Ten hinged flaps close the gap under a pool cleaner so that its suction stays on the floor. That makes 200,000 a year. Sizes are from the hinge's axis, which lies 15.5 mm above the floor.

- Hinge: a 4 mm steel rod. Saddles of 5 mm radius and 3 mm width hold it every 53.5 mm, one at each side of every flap.
- Each flap carries two rollers, 24 mm across and 15.8 mm wide, on a steel pin 4 mm thick and 50 mm long. On the floor the pin is 38 mm out and 3.5 mm down.
- It must drop by itself in water, and stop at about 20 degrees below level travel. A wall for this stands 1 mm outward of the axis, from 4.2 to 9 mm above it.
- It must lift by 18 degrees, until the rollers meet the chassis.
- An obstacle may push a roller back with 86 N.
- Gaps to the neighbours and rollers should be small.

Even a flap of light plastic would drop by itself under water: the steel pin weighs 4.4 g there, while a polypropylene flap of about 9 cm³ and the rollers lift by less than 2 g together. But polypropylene yields at about 30 MPa, too little for the push reckoned below. Acetal is stronger. At 1.4 times the density of water it sinks too, and it turns on steel without grease.

The flap is 53.1 mm wide, which leaves 0.4 mm to its neighbour, and is notched at the corners for the saddles. It slopes down to just behind the rollers. A 20.4 mm knuckle in the middle carries the pin, with a roller on each side. A guard curves round under the knuckle, just inside the rollers' tread, and closes the gap between them.

A short horn on the hinge leans back by 20 degrees. When the flap has dropped that far, the horn stands upright against the wall and stops it.

The flap is 2.4 mm thick. An 86 N push acts about 10 mm off its middle. Even if only the knuckle's 20.4 mm of width carried it, that would be about 45 MPa, which acetal stands.

It is moulded on end, so both bores lie in the direction of draw. Two core pins meet in each, and no slides are needed.

CAD program (CadQuery, mm):

```python
"""Skirt. A flap that slopes down to its rollers and seals with them; its middle carries their knuckle, and a guard that wraps round it."""

import math
import cadquery as cq

DRAFT = 0.6
SLOPE = math.tan(math.radians(DRAFT))
SKIRT_Y = 24
SKIRT_Z = 15.5
SKIRT_ROD = 4
SKIRT_WIDTH = 53.1
KNUCKLE_WIDTH = 20.4
SKIRT_DROP = 20
HINGE_D, HINGE_WIDTH, HORN, SADDLE = 7.8, 50, (7, 2.2), (3, 5)
ROLLER_Y = 62
ROLLER_D = 24
ROLLER_PIN = (4, 50)
GUARD_LIP, GUARD_CORNER = 22, 2.2  # degrees above the rollers' axis, and radius


def polar(r, degrees, about=(0, 0)):
    return (about[0] + r * math.cos(math.radians(degrees)), about[1] + r * math.sin(math.radians(degrees)))


def heading(a, b):
    return math.degrees(math.atan2(b[1] - a[1], b[0] - a[0]))


def spun(points):
    return cq.Workplane("XZ").polyline(points).close().revolve(360, (0, 0), (0, 1))


def both_ways(shape, half):
    """An extrusion that has draft each way from its middle."""
    wires = [shape(cq.Workplane("XY", origin=(0, 0, z)), -SLOPE * abs(z)).val() for z in (-half, 0, half)]
    return cq.Workplane(obj=cq.Solid.makeLoft(wires, True))


def peg(d, start, end):
    """A round boss or cored hole, d across at start, that narrows by its draft toward end."""
    return spun([(0, start), (d / 2, start), (d / 2 - SLOPE * abs(end - start), end), (0, end)])


def barrel(d, half, at=(0, 0), slope=SLOPE):
    """A round boss or hole that has draft each way from its middle."""
    r = d / 2
    return spun([(0, -half), (r - slope * half, -half), (r, 0), (r - slope * half, half), (0, half)]).translate((*at, 0))


ROLLER_AT = (ROLLER_Y - SKIRT_Y, ROLLER_D / 2 - SKIRT_Z)  # outward and up from the hinge


def strip(points, thick):
    """The outline of a strip along a bent line, as a function of its offset."""
    def shape(sketch, d):
        ways = [heading(a, b) for a, b in zip(points, points[1:])]
        turns = [((p + q) / 2, math.cos(math.radians(p - q) / 2)) for p, q in zip(ways[:1] + ways, ways + ways[-1:])]
        line = [polar(-d, ways[0], points[0]), *points[1:-1], polar(d, ways[-1], points[-1])]
        left, right = ([polar(s * (thick / 2 + d) / c, w + 90, p) for p, (w, c) in zip(line, turns)] for s in (1, -1))
        return sketch.polyline(left + right[::-1]).close()
    return shape


def roller_guard(sketch, d):
    outer, inner = ROLLER_D / 2 - 0.8 + d, ROLLER_D / 2 - 2.9 - d
    out, back = ([polar(r, a, ROLLER_AT) for a in (208 - 6 * d, 290, 360 + GUARD_LIP + 6 * d)] for r in (outer, inner))
    return sketch.moveTo(*out[0]).threePointArc(out[1], out[2]).lineTo(*back[2]).threePointArc(back[1], back[0]).close()


def gusset(sketch, d):
    return (
        sketch.moveTo(*ROLLER_AT)
        .lineTo(*polar(9.8, 215, ROLLER_AT))
        .threePointArc(polar(9.8, 290, ROLLER_AT), polar(9.8, 350 + GUARD_LIP + 6 * d, ROLLER_AT))
        .close()
    )


flap, knuckle, hinge, (reach, thick) = SKIRT_WIDTH / 2, KNUCKLE_WIDTH / 2, HINGE_WIDTH / 2, HORN
foot = polar(ROLLER_D / 2 + 1.3, 211, ROLLER_AT)
cowl = [(0.64 * foot[0], 0.64 * foot[1]), *(polar(9.4, a, ROLLER_AT) for a in (112, 90, 68, 46)), polar(3.5, 25, ROLLER_AT)]
lip = cq.Plane((*ROLLER_AT, 0), (*polar(1, GUARD_LIP + 90), 0), (*polar(1, GUARD_LIP), 0))
centre = (-GUARD_CORNER, knuckle - GUARD_CORNER)
corner = (
    cq.Workplane(lip)
    .workplane(offset=7.5)
    .moveTo(1, knuckle + 1)
    .lineTo(*polar(GUARD_CORNER, 10, centre))
    .threePointArc(polar(GUARD_CORNER, 45, centre), polar(GUARD_CORNER + 0.2, 90, centre))
    .close()
    .extrude(ROLLER_D - 7.5)
)

# The flap, notched for the saddles, and its hinge
skirt = both_ways(strip([(0, 0), foot], 2.4), flap)
for side in (1, -1):
    skirt = skirt.cut(peg(2 * SADDLE[1] + 1.2, side * flap, side * hinge))
skirt = skirt.union(barrel(HINGE_D, hinge))

# A horn that stops its fall against the inlet's wall
skirt = skirt.union(both_ways(strip([(0, 0), polar(reach, 90 + SKIRT_DROP)], thick), hinge))

# The knuckle, with its guard, cowl, web and middle rib
guard = both_ways(roller_guard, knuckle).cut(corner).cut(corner.mirror("XY"))
web = strip([polar(-1, heading((0, 0), foot), foot), ROLLER_AT], 2)
skirt = (
    skirt.union(barrel(9.4, knuckle, ROLLER_AT))
    .union(guard)
    .union(both_ways(strip(cowl, 2.2), knuckle))
    .union(both_ways(web, knuckle))
    .union(both_ways(gusset, 1))
    .cut(barrel(SKIRT_ROD + 0.25, hinge, slope=-SLOPE))
    .cut(barrel(ROLLER_PIN[0] + 0.25, knuckle, ROLLER_AT, -SLOPE))
)

result = skirt
```
